Upper half of a plug-in battery module for a toy quadcopter, also the upper tail end of the craft. It is joined to the lower half for good, 100,000 times a year.

Datum: y = 0 at the front wall, toward the tail; z = 0 at the joint between the halves.
- The lower half's rim is 19.6 mm wide from y = 0 to 76 and 27 mm wide from there to y = 82. From y = 57 to 76 a latch works on each side of it, below z = -0.3, and should be covered. Three pegs, 1.1 mm across at the tip, 1.2 at the root and 1.5 high, stand at x = ±7.8, y = 6.75 and x = 0, y = 62.85. The lower half is ABS; energy directors, 0.5 mm wide and 0.3 high, stand on its rim along both sides from y = 2.4 to 57 and across the rear.
- The cell is 17 mm wide and lies from y = 8.8 to 60.8. The cell's top is at z = 5.5. It may swell by 0.7 mm and gets warm.
- Ribs of the fuselage pass over the module at z = 7.35.
- The fuselage ends at y = 57 with a rounded top, 11.2 mm high, which the tail should continue.
- A socket, 9.4 mm wide and 4.4 high, opens through the front wall. Its flange, behind that wall, is 11.4 mm wide and ends at y = 1.95. Plugging in pushes it backward.

Height is the tight dimension. Between the cell's top at 5.5 mm and the ribs at 7.35 I need 0.7 mm for swelling and a roof. A roof 0.9 mm thick puts the top at 7.1, which leaves 0.25 mm to slide.

The lid is ABS, so that it welds to a lower half of the same material, and it comes from a two-plate mould parted at the joint. Fourteen slots across the roof, 2.2 mm wide, let the cell's heat out. The roof's edges are chamfered by 0.4 mm.

Behind y = 57 the section grows into the fuselage's own round outline, with rear corners of 3 mm.

The front wall has a notch, open at the joint, so the socket is simply laid into the lower half before the lid comes down. Two ribs behind the socket's flange take the push of plugging in. Three holes of 1.3 mm go over the pegs and hold the lid in place for welding.

CAD program (build123d, mm):

```python
"""Battery lid. The joint, z = 0 in the brief, lies at z = SEAM here; y is the same."""

import math
from functools import cache
from build123d import *

SIDES = (1, -1)
WALL = 0.9
DRAFT = 0.6
BASED = (Align.CENTER, Align.CENTER, Align.MIN)
HALF, TOP, SEAM, TUBE_FULL = 13.5, 27, 15.8, 0.75
SHELL_END = 57
TAIL = 82
CELL_L = 52
CELL_T = 8
CELL_FRONT = 8.8
CELL_Y, CELL_PLAY = CELL_FRONT + CELL_L / 2, 0.5
CASE_HALF, CASE_WALL, CASE_FRONT, CASE_LOW, CASE_R = 9.8, WALL, 0, 11.9, 1.2
CELL_TAPE = (12, 16, 0.5)
CELL_Z = CASE_LOW + CASE_WALL + CELL_TAPE[2]
CELL_SWELL = 0.7
CASE_HIGH = CELL_Z + CELL_T + CELL_SWELL + CASE_WALL
CASE_VENT_Y, CASE_VENT_PITCH, CASE_VENTS, CASE_VENT_W, CASE_VENT_L = 11, 3.3, 14, 2.2, 14
CAP_FRONT, CAP_R = SHELL_END + 0.05, 3
CASE_POST_D = 3.1
CASE_PEGS = (*((side * 7.8, CELL_FRONT - CELL_PLAY - CASE_POST_D / 2) for side in SIDES), (0, CELL_FRONT + CELL_L + CELL_PLAY + CASE_POST_D / 2))
CONTACT_Z = 18
CONTACT_W = 9.4


def prism(sketch, z0, z1, draft=DRAFT, mode=Mode.ADD):
    """Extrudes a plan from z0 to z1, narrowing on its way."""
    way = Vector(0, 0, z1 - z0)
    bodies = extrude(Pos(0, 0, z0) * sketch, amount=way.length, dir=way, mode=Mode.PRIVATE).solids()
    if draft:
        bodies = [body.draft(body.faces() - body.faces().filter_by(Plane.XY), Plane((0, 0, z0), z_dir=way), draft) for body in bodies]
    add(bodies, mode=mode)


def plan(xs, ys, radius=0):
    with BuildSketch() as sketch:
        with Locations((sum(xs) / 2, sum(ys) / 2)):
            Rectangle(abs(xs[1] - xs[0]), abs(ys[1] - ys[0]))
        if radius:
            fillet(sketch.vertices(), radius)
    return sketch.sketch


def about(middle, width):
    return middle - width / 2, middle + width / 2


def rib(xs, ys, z0, z1, draft=DRAFT, mode=Mode.ADD, radius=0):
    """A rib or pocket with its root or mouth at z0."""
    prism(plan(xs, ys, radius), z0, z1, draft, mode)


def post(x, y, d, z0, z1, draft=DRAFT, mode=Mode.ADD):
    """A boss or bore from z0 to z1, where it is d across."""
    root = d / 2 + abs(z1 - z0) * math.tan(math.radians(draft))
    with Locations(Plane((x, y, z0), z_dir=(0, 0, z1 - z0))):
        if draft:
            Cone(root, d / 2, abs(z1 - z0), align=BASED, mode=mode)
        else:
            Cylinder(root, abs(z1 - z0), align=BASED, mode=mode)


def bore(x, y, d, z0, z1, lead=0.25, mode=Mode.SUBTRACT):
    """A cored hole with a lead-in at z0."""
    post(x, y, d, z0, z1, 0, mode)
    post(x, y, d, z0, z0 + math.copysign(lead, z1 - z0), 45, mode)


def along_y(sketch, y0, y1, mode=Mode.ADD):
    """Extrudes a section (x, z) from y0 to y1."""
    extrude(Plane.XZ.offset(-y0) * sketch, amount=abs(y1 - y0), dir=(0, y1 - y0, 0), mode=mode)


def outline(*corners):
    with BuildSketch() as sketch:
        with BuildLine():
            Polyline(*corners, close=True)
        make_face()
    return sketch.sketch


def notch(middle, width, z0, z1, draft=DRAFT):
    """The section of a notch with its mouth at z0."""
    end = width / 2 - abs(z1 - z0) * math.tan(math.radians(draft))
    return outline((middle - width / 2, z0), (middle + width / 2, z0), (middle + end, z1), (middle - end, z1))


def arch(half, spring, top, full, foot=None, foot_half=None):
    """A round-topped section; full is 0.55 for an ellipse and 1 for nearly square. With foot, its sides go on down."""
    rise = full * (top - spring)
    shoulder = half - rise * math.tan(math.radians(1))
    with BuildSketch() as sketch:
        with BuildLine():
            for side in SIDES:
                Bezier((side * half, spring), (side * shoulder, spring + rise), (side * full * half, top), (0, top))
            feet = [] if foot is None else [(side * (foot_half or half), foot) for side in SIDES]
            Polyline((half, spring), *feet, (-half, spring))
        make_face()
    return sketch.sketch


def tube_section(inset=0):
    return arch(HALF - inset, SEAM, TOP - inset, TUBE_FULL, SEAM - 1 if inset else None)


def cap_plan(inset=0):
    with BuildSketch() as sketch:
        add(plan(about(0, 2 * (HALF + 0.3 - inset)), (CAP_FRONT + inset, TAIL - inset)))
        fillet(sketch.vertices().group_by(Axis.Y)[-1], CAP_R - inset)
    return sketch.sketch


def case_vents(z0, z1, taped=0):
    """Slots that let the cell's heat out; taped is a length about the cell's middle that stays free of them, 0 for none."""
    for y in (CASE_VENT_Y + k * CASE_VENT_PITCH for k in range(CASE_VENTS)):
        if not taped or abs(y - CELL_Y) > (taped + CASE_VENT_W) / 2:
            rib(about(0, CASE_VENT_L), about(y, CASE_VENT_W), z0, z1, 3, Mode.SUBTRACT, 0.8)


@cache
def lid_room():
    with BuildPart() as room:
        along_y(tube_section(WALL), CAP_FRONT, TAIL)
        prism(cap_plan(WALL + 0.05), SEAM - 1, TOP, mode=Mode.INTERSECT)
        rib(about(0, 2 * (CASE_HALF - CASE_WALL)), (CASE_FRONT + CASE_WALL, CAP_FRONT + 2), SEAM, CASE_HIGH - CASE_WALL)
        for x, y in CASE_PEGS:
            post(x, y, CASE_POST_D, TOP, SEAM, mode=Mode.SUBTRACT)
    return room.part


@cache
def socket_notch():
    with BuildPart() as cutter:
        along_y(notch(0, CONTACT_W + 0.25, SEAM - 1, 2 * CONTACT_Z - SEAM + 0.05), CASE_FRONT - 0.5, CASE_FRONT + CASE_WALL + 0.5)
    return cutter.part


with BuildPart() as lid:
    rib(about(0, 2 * CASE_HALF), (CASE_FRONT, CAP_FRONT + 2), SEAM, CASE_HIGH, radius=CASE_R)
    chamfer(lid.faces().sort_by(Axis.Z)[-1].edges(), 0.4)
    with BuildPart():
        along_y(tube_section(), CAP_FRONT, TAIL)
        prism(cap_plan(), SEAM, TOP + 1, mode=Mode.INTERSECT)
    add(lid_room(), mode=Mode.SUBTRACT)
    add(socket_notch(), mode=Mode.SUBTRACT)
    case_vents(CASE_HIGH, CASE_HIGH - CASE_WALL)
    for side in SIDES:  # ribs behind the socket's flange
        rib((side * (CONTACT_W / 2 + 0.1), side * (CONTACT_W / 2 + 1.3)), (CASE_FRONT + CASE_WALL + 1.1, CASE_FRONT + 3.5), CASE_HIGH - 0.5, SEAM + 0.5)
    for x, y in CASE_PEGS:
        bore(x, y, 1.3, SEAM, SEAM + 2, 0.15)

result = lid.part
```
